Design the upper deck of a toy car, which carries a turning 0.45 kg gun turret. Origin: the turret's axis, x rearward, heights from the floor.

- **Posts:** four, 25 x 7 mm, centred at x ±40, y ±32, tops at 135.4. Each has a port for a 2.9 mm tapping screw at y ±31.9.
- **Turret:** flat underside at 146, a 70 mm disc trimmed to 48.4 mm wide. Its 24 mm journal runs down to a gear, 42.8 mm across, whose top is at 133. Four screw heads hang from the underside to 143.6, out to a radius of 24.2.
- **Stop:** the turret's lug, 5 degrees wide, hangs to 141.5 between radii 25 and 32.3, at the front. The turn must end 175 degrees each way. The drive pushes with 0.21 N m.
- **Yaw drive:** its case meets the deck at 134, with 2 mm thick ears for 2.2 x 6.5 mm tapping screws at (-20, ±20) and (41, 0). Two 3 mm gear pins at (24, 0) and (19.9, 13.4) end at 136; the gears on them reach up to 133.2 and 125.2 in turn.

Gel beads drip water from above. Drains must miss the control box below, which spans x ±25. Yearly need: 30,000.

Bearing, gear pins and posts all need true positions from one piece, so I mould the deck in PA6-GF30. It is a 126 x 85 mm plate, 3 mm thick, with a 6 mm deep rim and 1.2 mm ribs underneath for stiffness.

A ring of 35 mm outer radius rises to 146 and carries the turret wide, against tipping. The journal turns in a 24.2 mm bore. The bore's boss ends at 133.2, so the gear below holds the turret down with 0.2 mm of play.

The fixed lug stands at the rear and is also 5 degrees wide, so the two meet at 175 degrees. There it takes 0.21 N m / 0.03 m = 7 N.

The posts enter sockets with 0.2 mm a side. Their screw heads sink into the plate and bear on 1.6 mm. Blind 3.02 mm holes steady the gear pins' upper ends. Two 3 mm drains let water through ahead of the turret's axis.

CAD program (build123d, mm):

```python
"""Deck."""

from math import acos, atan2, cos, degrees, dist, radians, sin, tan
from build123d import *

DRAFT, RIB_DRAFT = 1.0, 0.6
WALL = 2.0
SMALL_PILOT = 1.7
SMALL_BOSS = 4.6
LARGE_CLEAR = 3.2
LARGE_HEAD = 6.0
MODULE = 0.5
BIG_Z = 42
SMALL_Z = 14
CLUTCH_Z = 12
PIN_SEAT = 3.02
PIN_BOSS = 6.0
STEP_GAP = MODULE * (BIG_Z + SMALL_Z) / 2
STEP_HUB = -1.5
STEP_TOP = 7.5
STEP_RISE = 4.9
END_PLAY = 0.2
CLUTCH_TOP = 11.2
POST_X = 40
POST_Y = 35.5
POST_W = 25
POST_DEEP = 7
POST_PORT = 3.6
POST_TOP = 135.4
DECK_X, DECK_Y, DECK_FOOT, DECK_TOP, DECK_PLATE = 63, 42.5, 134, 140, 3
RING_R, RING_TOP, JOURNAL_R, JOURNAL_FOOT, STOP_R = 35, 146, 12, 133.2, 25
TURRET_Z = 84
TURRET_GEAR_TOP = 133
YAW_RANGE = 175
YAW_PIN_R = MODULE * (TURRET_Z + CLUTCH_Z) / 2
YAW_CLUTCH_AT = 122
YAW_PIN_FOOT = 106
YAW_PIN_L = 30
YAW_FIRST_AT = YAW_CLUTCH_AT + STEP_HUB - END_PLAY - STEP_TOP
YAW_SECOND_AT = YAW_FIRST_AT + STEP_RISE
YAW_SCREWS = [(-20, -20), (-20, 20), (41, 0)]
DECK_DRAINS = [(-28, -12), (-28, 12)]
DRAIN_D = 3


def polar(r, angle, about=(0, 0)):
    return (about[0] + r * cos(radians(angle)), about[1] + r * sin(radians(angle)))


def heading(a, b):
    return degrees(atan2(b[1] - a[1], b[0] - a[0]))


def turn(point, angle, about=(0, 0)):
    return polar(dist(about, point), heading(about, point) + angle, about)


YAW_PINS = [(YAW_PIN_R, 0), polar(YAW_PIN_R, degrees(acos(1 - STEP_GAP**2 / (2 * YAW_PIN_R**2))))]
CUT = Mode.SUBTRACT


def rect(x0, y0, x1, y1):
    return [(x0, y0), (x1, y0), (x1, y1), (x0, y1)]


def around(at, w, h):
    return rect(at[0] - w / 2, at[1] - h / 2, at[0] + w / 2, at[1] + h / 2)


def strip(a, b, w):
    way = heading(a, b)
    return [polar(w / 2, way - 90, a), polar(w / 2, way - 90, b), polar(w / 2, way + 90, b), polar(w / 2, way + 90, a)]


def inset(points, by):
    """The polygon with its sides moved inward, all by one amount or each by its own."""
    count, moved = len(points), []
    by = by if isinstance(by, list) else [by] * count
    way = 1 if sum(a[0] * b[1] - b[0] * a[1] for a, b in zip(points, points[1:] + points[:1])) > 0 else -1
    for k, (x, y) in enumerate(points):
        n, m = polar(1, heading(points[k - 1], (x, y)) + 90 * way), polar(1, heading((x, y), points[(k + 1) % count]) + 90 * way)
        cross = n[0] * m[1] - n[1] * m[0]
        moved.append((x + (by[k - 1] * m[1] - by[k] * n[1]) / cross, y + (by[k] * n[0] - by[k - 1] * m[0]) / cross))
    return moved


def sketch(points, z=0, r=0):
    """A polygon at height z; r rounds all corners, or those that a dict names by their number."""
    face = Face(Wire.make_polygon([(x, y, z) for x, y in points]))
    for k, radius in (r if isinstance(r, dict) else dict.fromkeys(range(len(points)), r) if r else {}).items():
        face = face.fillet_2d(radius, [face.vertices().sort_by_distance((*points[k], z))[0]])
    return face


def pad(outlines, z0, z1, draft=DRAFT, r=0, mode=Mode.ADD, plane=Plane.XY):
    """Extrudes one outline, or a list of them, from z0 to z1, narrowing by the draft."""
    lean = abs(z1 - z0) * tan(radians(draft))
    tip_r = {k: v - lean for k, v in r.items()} if isinstance(r, dict) else r and r - lean
    outlines = outlines if isinstance(outlines[0], list) else [outlines]
    add([plane * Solid.make_loft([sketch(o, z0, r).outer_wire(), sketch(inset(o, lean), z1, tip_r).outer_wire()], ruled=True) for o in outlines], mode=mode)


def pocket(outlines, z0, z1, draft=DRAFT, r=0, plane=Plane.XY):
    pad(outlines, z0, z1, draft, r, CUT, plane)


def rib(outlines, tip, root, plane=Plane.XY):
    """Ribs that have the outline at their tip and thicken toward the root."""
    pad(outlines, tip, root, -RIB_DRAFT, plane=plane)


def peg(places, d, z0, z1, draft=0.0, mode=Mode.ADD, plane=Plane.XY):
    """Round features of diameter d at z0, narrowing toward z1."""
    high, way = abs(z1 - z0), (0, 0, 1 if z1 > z0 else -1)
    seats = [Plane(origin=(*at, z0), z_dir=way) for at in (places if isinstance(places, list) else [places])]
    tip = d / 2 - high * tan(radians(draft))
    add([plane * (Solid.make_cone(d / 2, tip, high, s) if draft else Solid.make_cylinder(d / 2, high, s)) for s in seats], mode=mode)


def boss(places, d, tip, root, plane=Plane.XY):
    peg(places, d, tip, root, -RIB_DRAFT, plane=plane)


def hole(places, d, mouth, floor, draft=0.0, plane=Plane.XY):
    peg(places, d, mouth, floor, draft, CUT, plane)


def lead_in(places, d, mouth, way, size=0.4):
    """A chamfer at the mouth of a hole that runs up (1) or down (-1) from there."""
    hole(places, d + 2 * size, mouth, mouth + way * (size + 0.2), 45)


def turned(profile, mode=Mode.ADD, plane=Plane.XY, r=0):
    """Revolves an (r, z) profile about the plane's normal."""
    revolve(plane * (Plane.XZ * sketch(profile, r=r)), Axis(plane.origin, plane.z_dir), mode=mode)


POST_SCREWS = [(sx * POST_X, sy * (POST_Y - POST_PORT)) for sx in (-1, 1) for sy in (-1, 1)]


def yaw_lug(way, reach):
    """One of the two lugs that end the turret's turn, before its wires twist too far.."""
    return [polar(r, way + side * (180 - YAW_RANGE) / 2) for r, side in ((STOP_R, -1), (reach, -1), (reach, 1), (STOP_R, 1))]


plate, under = rect(-DECK_X, -DECK_Y, DECK_X, DECK_Y), DECK_TOP - DECK_PLATE
sockets = [around((x, y / abs(y) * (POST_Y - POST_DEEP / 2)), POST_W + 0.4, POST_DEEP + 0.4) for x, y in POST_SCREWS]
lattice = [strip((sx * a, sy * b), (sx * c, sy * d), 1.2) for sx in (-1, 1) for sy in (-1, 1) for a, b, c, d in ((45, 0, 62, 20), (27, 27.5, 62, 20))]
lattice += [strip((-25, 0), (-62, 0), 1.2), strip((45, 0), (62, 0), 1.2)] + [strip((-26.5, sy * 32), (26.5, sy * 32), 1.2) for sy in (-1, 1)]
lattice += [strip((-25, 0), (-45, sy * 22.5), 1.2) for sy in (-1, 1)]
with BuildPart() as deck:
    pad(plate, DECK_FOOT, DECK_TOP, r=1.5)
    pocket(inset(plate, WALL), DECK_FOOT, under)
    rib(lattice, DECK_FOOT + 0.6, under)
    rib([inset(s, -1.3) for s in sockets], DECK_FOOT, under)
    pocket(sockets, DECK_FOOT, POST_TOP)
    boss((0, 0), 2 * (JOURNAL_R + WALL), JOURNAL_FOOT, under)
    boss(YAW_SCREWS, SMALL_BOSS, DECK_FOOT, under)
    boss(YAW_PINS[0], PIN_BOSS, YAW_CLUTCH_AT + CLUTCH_TOP + 0.2, under)
    boss(YAW_PINS[1], PIN_BOSS - 1.2, YAW_SECOND_AT + STEP_TOP + 0.2, under)
    turned([(RING_R - 2.2, DECK_TOP), (RING_R, DECK_TOP), (RING_R - 0.15, RING_TOP), (RING_R - 2.05, RING_TOP)])
    peg((0, 0), 2 * (JOURNAL_R + WALL), DECK_TOP, RING_TOP - 1, DRAFT)
    pad(yaw_lug(0, RING_R - 1.5), DECK_TOP, RING_TOP - 1, 0.5)
    hole((0, 0), 2 * JOURNAL_R + 0.2, JOURNAL_FOOT, RING_TOP, -0.5)
    pocket([turn(corner, heading((0, 0), YAW_PINS[1])) for corner in rect(YAW_PIN_R - 4, -4, YAW_PIN_R - 1, 4)], 120, TURRET_GEAR_TOP + 0.6, RIB_DRAFT)  # the turret gear's teeth pass 1.1 from the bare pin
    hole(YAW_PINS, PIN_SEAT, 120, YAW_PIN_FOOT + YAW_PIN_L + 0.3)
    lead_in(YAW_PINS[0], PIN_SEAT, YAW_CLUTCH_AT + CLUTCH_TOP + END_PLAY, 1)
    hole(DECK_DRAINS, DRAIN_D, under, DECK_TOP)  # ahead of the control box
    hole(YAW_SCREWS, SMALL_PILOT, DECK_FOOT, DECK_TOP - 0.9)
    hole(POST_SCREWS, LARGE_HEAD, DECK_TOP, under, DRAFT)
    hole(POST_SCREWS, LARGE_CLEAR, POST_TOP, under)

result = deck.part
```
